Inside a manipulator's wrist, a gear motor must push and pull the rod that works the jaws. This part turns the motor's rotation into that stroke, and it must hold the grip with the motor dead.

Measure from the motor-side face of the rear thrust bearing, positive toward the jaws. Two thrust bearings, 10 x 18 x 5.5, take the load both ways. They lie in an 18.2 mm bore that ends in a shoulder at +15; beyond it the bore is 16 mm. A threaded ring with an 11 mm bore, from -9.5 to 0, backs the rear bearing. The motor shaft, 8 mm round, ends in a blade 3 mm thick and 8 mm wide, from -16 to -9, which may sit 0.15 mm off centre.

The bronze rod has an M10 x 1.5 internal thread, 25 mm deep. Its rear face is at +16.5 with the jaws shut and +27.3 with them open. Motor torque is 2 N m, 2.5 at peak. The space is sealed and greased. Quantity: 20 a year.

Holding without power settles the thread. M10 x 1.5 has a lead angle of 3 degrees. With friction of 0.15 the friction angle is nearly 10, so the rod cannot drive the screw back. At 2 N m it gives about 1.9 kN, and at the peak of 2.5 N m about 2.4 kN, which is 41 MPa on the thread's 58 mm² stress area.

The part is turned in one piece from 316 bar, 54 mm long. A 17 mm collar, 4 mm thick, fills the space between the two bearings and takes thrust both ways. At its root the shear is 2,400 / (π x 10 x 4) = 19 MPa.

The journal between collar and thread, from +9.5 to +15.5, is turned to 9.98 mm, like the rear one. At 10.00 mm it would have no clearance in the front bearing's 10 mm bore.

The thread runs from +15.5 to +38.5. With the jaws fully open, 11 mm still lie in the rod. Fully shut, the tip stays inside the 25 mm thread.

The rear end has a slot 3.3 mm wide and 7 mm deep. It overlaps the motor's blade by 6.5 mm, and its side play lets the blade turn 0.15 mm off centre without jamming. It does not spare the motor's bearings: an offset blade can drive on one edge of its flats only, 3.7 mm from the axis on the round shaft, and is then pushed sideways with up to 2.5 / 0.0037 = 676 N at peak torque. The gear motor's permitted radial load must be checked against that before the part is made.

The part in build123d (millimetres):

```python
"""Jaw screw. Its axis is z, which runs toward the jaws; the brief's datum, the motor-side face of the rear thrust bearing, is at z = 146.5 (THRUST_Z)."""

from build123d import *

THRUST = (10, 18, 5.5)
THRUST_Z = 146.5
CUT = Mode.SUBTRACT


def outline(points):
    """A polygon of (x, y) or (x, y, corner radius)."""
    area = sum(a[0] * b[1] - a[1] * b[0] for a, b in zip(points, points[1:] + points[:1]))
    with BuildSketch() as sketch:
        Polygon(*[p[:2] for p in (points if area > 0 else points[::-1])], align=None)
        for x, y, *radius in points:
            if radius:
                fillet(sketch.vertices().sort_by_distance((x, y, 0))[0], radius[0])
    return sketch.sketch


def section(*points):
    """Half a turned section from (diameter, z) or (diameter, z, chamfer)."""
    with BuildSketch(Plane.XZ) as sketch:
        add(outline([(p[0] / 2, p[1]) for p in points]))
        for d, z, *size in points:
            if size:
                chamfer(sketch.vertices().sort_by_distance((d / 2, z, 0))[0], size[0])
    return sketch.sketch


def block(x, y, z, mode=Mode.ADD):
    """A box between two values on each axis."""
    with Locations((sum(x) / 2, sum(y) / 2, sum(z) / 2)):
        Box(abs(x[1] - x[0]), abs(y[1] - y[0]), abs(z[1] - z[0]), mode=mode)


JAW_SCREW = (131, 162, 185)  # its slotted end, and where its M10 thread begins and ends

back, thread, front = JAW_SCREW
d, collar = THRUST[0] - 0.02, THRUST_Z + THRUST[2]  # both journals slip into their bearings
with BuildPart() as screw:
    revolve(section((0, back), (d, back, 0.4), (d, collar), (17, collar), (17, collar + 4), (d, collar + 4), (d, thread), (10, thread), (10, front, 1), (0, front)), Axis.Z)
    block((-6, 6), (-1.65, 1.65), (back, back + 7), CUT)  # takes the motor's blade, with play for 0.15 of offset

result = screw.part
```
